- Where a hip belt's 50 mm waist strap is sewn to the cloth cover, the cover needs doubling so that the strap's pull does not tear it at the last stitches.
- Datum: the strap's sewn end, with x running back round the hip. The strap lies at x below 0, over the part.
- The cover is flat from x = -17 to about x = 1. It then curves round the hip at a radius of 90, through 35 degrees.
- Edge tapes leave at least 43 mm clear above the strap's middle and 50 below.
- Allow 200 N when the wearer pulls the belt tight by hand.
- Sweat and rain; it must not fray.
- One on each side: 600 a year.

A strap pulls hardest at its end seam, so the doubling has to start under the strap and run on past it. I use a plain rectangle of 1 mm webbing, cut by laser, which seals the ends against fraying.

It is 58 wide: 4 mm more than the strap on each side, enough for a row of stitches clear of the strap's edge, and well inside the edge tapes.

It is also about 58 long. Some 14 mm lie under the strap, to be caught by its seam. The other 44 run back round 26 of the hip's 35 degrees and pass the 200 N on into a larger piece of cover. The straight blank simply bends round the 90 mm curve, so it needs no shaping and the same piece serves left and right.

The part in FreeCAD (millimetres):

```python
"""Waist patch. Here x = 0 is its front end, 14 mm ahead of the strap's sewn end; its underside starts at z = 0, and z points away from the cover."""

import math
import FreeCAD as App
import Part
from FreeCAD import Vector

WEB_T = 1
BELT_SIDE = 167
BELT_FLANK = [(76, -119), (125, -108, 70), (BELT_SIDE, -48, 90), (BELT_SIDE, 52, 34), (124, 94, 60)]  # across, back, radius
PATCH_W = 58
PATCH_FROM = 30
PATCH_ANGLE = 26


def polar(radius, degrees):
    angle = math.radians(degrees)
    return Vector(radius * math.cos(angle), 0, radius * math.sin(angle))


SIDE_RUN = 2


def waist_patch():
    """Doubles the cover under the waist strap's sewn end, and on round the hip."""
    radius = BELT_FLANK[SIDE_RUN][2]
    a, b, c = [Vector(row[0], row[1], 0) for row in BELT_FLANK[SIDE_RUN - 1:SIDE_RUN + 2]]
    whole = radius * math.tan((b - a).getAngle(c - b) / 2)
    flat = (b - a).Length - whole - PATCH_FROM

    side = Vector(0, -PATCH_W / 2, 0)
    hinge = side + Vector(flat, 0, -radius)
    end = polar(2, -PATCH_ANGLE)
    outer = radius + WEB_T

    # underside, from the front end to the back
    low = [side, hinge + polar(radius, 90), hinge + polar(radius, 90 - PATCH_ANGLE / 2), hinge + polar(radius, 90 - PATCH_ANGLE)]
    low.append(low[-1] + end)
    # outer side
    high = [side + Vector(0, 0, WEB_T), hinge + polar(outer, 90), hinge + polar(outer, 90 - PATCH_ANGLE / 2), hinge + polar(outer, 90 - PATCH_ANGLE)]
    high.append(high[-1] + end)

    profile = Part.Wire([
        Part.LineSegment(low[0], low[1]).toShape(),
        Part.Arc(low[1], low[2], low[3]).toShape(),
        Part.LineSegment(low[3], low[4]).toShape(),
        Part.LineSegment(low[4], high[4]).toShape(),
        Part.LineSegment(high[4], high[3]).toShape(),
        Part.Arc(high[3], high[2], high[1]).toShape(),
        Part.LineSegment(high[1], high[0]).toShape(),
        Part.LineSegment(high[0], low[0]).toShape(),
    ])
    return Part.Face(profile).extrude(Vector(0, PATCH_W, 0))


result = waist_patch()
Part.show(result)
```
